Body of an enclosed, fan-cooled 250 W motor in a portable pump; it also ties the handle to the base. Datum: motor axis at the front end.

- End frames 111 mm apart, each with a spigot Ø89.9 x 3.
- Stator core Ø90.1, from 44 to 89 mm. It must stay tight with the shell at 80 °C.
- Handle: four M4 x 10 screws through 2.5 mm of plastic, 55° above horizontal on both sides, at 27.5 and 94.5 mm, on seats 53.5 mm from the axis. They share a 150 N upward pull.
- Base plate, 2 mm thick, 53 mm below the axis; one M5 x 8 screw at 77 mm.
- On top: M4 earth screw at 99 mm, and a 12 mm grommet at 17 mm for the leads.
- Air blows along the outside, under a cover of 56.7 mm inner radius that overlaps the rear end.
- 20,000 a year.

Everything outside runs lengthwise, with the air, so one extruded section in aluminium 6063-T6 does it all. It is sawn to 111 mm, bored and faced, and drilled in a jig.

The 90 mm bore grips the core by 0.1 mm. Aluminium outgrows steel by about 0.06 mm at 80 °C, which leaves 0.04 mm. Cold, the 3 mm wall is stretched to 69,000 × 0.1 / 90 = 77 MPa, well within this alloy. The shell is heated to take the core.

Twenty ribs, 3 mm thick and 5 mm high, cool it and clear the fan cover. Two rails form the handle's seats and give its screws 8.5 mm of metal. A 10 mm wide keel reaches down to the base; its screw goes 6 mm into 8 mm and stops short of the core. A flat on top seats the earth terminal and the grommet. The ends of the bore are chamfered 0.5 mm to lead in the core and spigots.

The part in CadQuery (millimetres):

```python
"""Motor shell, drawn with Z along the motor axis from the front end and Y upward.

HANDLE_SCREWS and the names in _X count from FRAME_T (17 mm) ahead of that end.
"""

from math import cos, radians, sin
import cadquery as cq

AXIS = 69  # height of the motor axis
BASE_X = 32
BASE_T = 2
FOOT_H = 14
FOOT_GRID = (124, 72)
BASE_TOP = FOOT_H + BASE_T
FRAME_T = 17
FRAME_LOW = BASE_TOP - AXIS
KEEL_X, KEEL_W = BASE_X + FOOT_GRID[0] / 2, 10  # the base plate's screw goes into the keel here
SHELL_BORE, SHELL_D, SHELL_L, SHELL_FLAT = 90, 96, 111, 49
RIB_R, RIB_T, RIB_ANGLES = 53, 3, [42.5 - 13.5 * n for n in range(10)]
RAIL, RAIL_ANGLE, RAIL_SPAN = 53.5, 55, (-5, 8.5)
LEAD_IN = 0.5
GROMMET_X, GROMMET_D, EARTH_X = 34, 12, 116
HANDLE_SCREWS = (44.5, 111.5)


def radial(angle, r, z=0):
    """A plane that faces away from the Z axis, at an angle from X."""
    way = cq.Vector(cos(radians(angle)), sin(radians(angle)), 0)
    return cq.Plane(origin=way * r + cq.Vector(0, 0, z), xDir=(0, 0, 1), normal=way)


def polar(angle, r, side=0):
    """A place in the section, at an angle from X, turned to face outward."""
    return cq.Location((0, 0, 0), (0, 0, 1), angle) * cq.Location((r, side, 0))


def saddle():
    """The shell without its fins: the tube, a flat on top and two rails for the handle."""
    # the tube's seam lies at the bottom, inside the keel
    tube = cq.Workplane("XY").circle(SHELL_D / 2).extrude(SHELL_L).rotate((0, 0, 0), (0, 0, 1), -90)
    flat = cq.Workplane("XY").center(0, SHELL_FLAT / 2).rect(18, SHELL_FLAT).extrude(SHELL_L)
    low, high = RAIL_SPAN
    rails = (
        cq.Workplane("XY")
        .pushPoints(
            [
                polar(angle, RAIL - 6, side * (low + high) / 2)
                for angle, side in ((RAIL_ANGLE, 1), (180 - RAIL_ANGLE, -1))
            ]
        )
        .rect(12, high - low)
        .extrude(SHELL_L)
    )
    return tube.union(flat).union(rails)


def shell_body():
    rib_l = 14
    ribs = (
        cq.Workplane("XY")
        .pushPoints([polar(a, RIB_R + 1 - rib_l / 2) for a in [*RIB_ANGLES, *(180 - a for a in RIB_ANGLES)]])
        .rect(rib_l, RIB_T)
        .extrude(SHELL_L)
        .intersect(cq.Workplane("XY").circle(RIB_R).extrude(SHELL_L))
    )
    keel = cq.Workplane("XY").center(0, FRAME_LOW / 2).rect(KEEL_W, -FRAME_LOW).extrude(SHELL_L)
    return saddle().union(keel).union(ribs).edges("|Z").fillet(0.6)


def drill(seat, d, depth):
    return cq.Workplane(seat).circle(d / 2).extrude(-depth)


KEEL_SEAT = radial(-90, -FRAME_LOW, KEEL_X - FRAME_T)
HANDLE_SEATS = [radial(a, RAIL, x - FRAME_T) for a in (RAIL_ANGLE, 180 - RAIL_ANGLE) for x in HANDLE_SCREWS]

shell = (
    shell_body()
    .cut(cq.Workplane("XY").circle(SHELL_BORE / 2).extrude(SHELL_L))
    .edges("%CIRCLE")
    .filter(lambda e: e.Length() > 3 * SHELL_BORE)
    .chamfer(LEAD_IN)
)
for seat in [*HANDLE_SEATS, radial(90, SHELL_FLAT, EARTH_X - FRAME_T)]:
    shell = shell.cut(drill(seat, 4, 10))
shell = shell.cut(drill(KEEL_SEAT, 5, 10))
shell = shell.cut(drill(radial(90, SHELL_FLAT, GROMMET_X - FRAME_T), GROMMET_D, 8))

result = shell
```
